A chest of drawers must not fall forwards when its drawers are open, and four equal weights behind its back panel hold it down. Design one of them.

- Mass 8.5 to 10 kg, so that one person can lift it.
- It stands on a ledge about 10 mm deep, directly behind the back panel. The four share a width of 826 mm.
- It may reach 15 mm behind the panel and 800 mm above the ledge.
- On the other side of the 6 mm panel, inside the chest, run two oak rails, 20 high and 45 deep, centred 192 and 404 mm above the ledge. They can take screws.
- The owner takes it off with a screwdriver to carry the chest, then puts it back.
- Nothing may scratch the wall. Dry indoor use.
- 2,400 a year.

Mass in a shallow space calls for a dense material. Concrete filling the whole allowance, 206 × 15 × 800, would weigh about 6 kg. Mild steel does it with room to spare: 200 × 10 × 570 mm × 7.85 g/cm³ = 8.9 kg.

200 × 10 is stock flat bar, so the only cut is to length, followed by two drilled holes. Four flats at 205 mm pitch take 815 mm and leave 5 mm between neighbours. The 10 mm thickness matches the ledge, which carries the weight. The screws only keep the flat from falling backwards.

The holes are 4.5 mm, on the centre line at 192 and 404 mm, where the rails are. They are countersunk for 8 mm heads, so nothing stands out towards the wall. Powder coating covers the sawn edges and prevents rust.

CAD program (CadQuery, mm):

```python
"""Counterweight."""

import cadquery as cq

DEPTH = 440
HEIGHT = 1060
PANEL = 20  # rails, and boards with their veneers
ROWS = 5
PITCH = HEIGHT / ROWS
RAIL_W = 45
BACK_FACE = DEPTH - 16
RAIL_Y = [RAIL_W / 2, BACK_FACE - RAIL_W / 2]
REAR_RAILS = [(RAIL_Y[1], row * PITCH) for row in (1, 2)]  # they tie the sides and hold the counterweights
SCREW_HEAD = 8
CLEAR = 4.5
WEIGHT_W = 200
WEIGHT_T = 10
WEIGHT_H = 570

weight = (
    cq.Workplane("XY")
    .box(WEIGHT_W, WEIGHT_T, WEIGHT_H, centered=(True, False, False))
    .copyWorkplane(cq.Workplane("ZX", origin=(0, WEIGHT_T, 0)))
    .pushPoints([(z - PANEL, 0) for _, z in REAR_RAILS])
    .cskHole(CLEAR, SCREW_HEAD, 90)
)

result = weight
```
